A robot vacuum's filter sits in a plastic carrier that drops into a rectangular chimney in the dust bin. This seal goes round the carrier, right under its flange, and stops dusty air from slipping past the filter. The carrier measures 100 x 22 mm there, with corners of 3 mm radius; the chimney is 102.4 x 24.4 mm inside and shares its centre, and up to 10 mm of height is free below the flange. The fan pulls with up to 5 kPa. The seal must also keep the filter set, about 30 g with its dust, in place when the bin is tipped out, yet let the owner pull it out by hand. 100,000 a year are needed.

The gap is 1.2 mm all round, and both walls are moulded, so it will vary a little. Soft, fine-celled foam follows that; a hard ring would leak or jam.

The ring is 1.8 mm wide and so is squeezed by a third. Foam of this kind then presses with about 8 kPa, more than the fan's 5. Its inside fits the carrier at 100 x 22 mm, and it is bonded there so that it comes out with the filter.

A height of 3 mm is enough to hold the set. Some 240 mm of length x 3 mm x 8 kPa is 5.8 N, and at a friction of 0.5 that resists 2.9 N. The filter set weighs 0.3 N, so it stays in when the bin is tipped, while a hand pulls it out easily.

It is a flat ring of one thickness, so it is die cut from sheet.

CAD program (FreeCAD, mm):

```python
"""Filter seal. y counts from the middle of the robot, so the ring's centre lies at y = -76.5; its underside lies on z = 0."""

import math

import FreeCAD as App
import Part
from FreeCAD import Vector

SEAL_T = 3
FILTER_W = 100
FILTER_Y = (-87.5, -65.5)
FILTER_SEAL = 1.8


def oblong(x0, x1, y0, y1, r):
    k = r * (1 - math.sqrt(0.5))

    def line(xa, ya, xb, yb):
        return Part.LineSegment(Vector(xa, ya, 0), Vector(xb, yb, 0)).toShape()

    def arc(xa, ya, xm, ym, xb, yb):
        return Part.Arc(Vector(xa, ya, 0), Vector(xm, ym, 0), Vector(xb, yb, 0)).toShape()

    return Part.Face(Part.Wire([
        line(x0 + r, y0, x1 - r, y0),
        arc(x1 - r, y0, x1 - k, y0 + k, x1, y0 + r),
        line(x1, y0 + r, x1, y1 - r),
        arc(x1, y1 - r, x1 - k, y1 - k, x1 - r, y1),
        line(x1 - r, y1, x0 + r, y1),
        arc(x0 + r, y1, x0 + k, y1 - k, x0, y1 - r),
        line(x0, y1 - r, x0, y0 + r),
        arc(x0, y0 + r, x0 + k, y0 + k, x0 + r, y0),
    ]))


def filter_outline(grow=0):
    return oblong(-FILTER_W / 2 - grow, FILTER_W / 2 + grow, FILTER_Y[0] - grow, FILTER_Y[1] + grow, 3 + grow)


t = SEAL_T
up = Vector(0, 0, t)

result = filter_outline(FILTER_SEAL).extrude(up).cut(filter_outline().extrude(up))
Part.show(result)
```
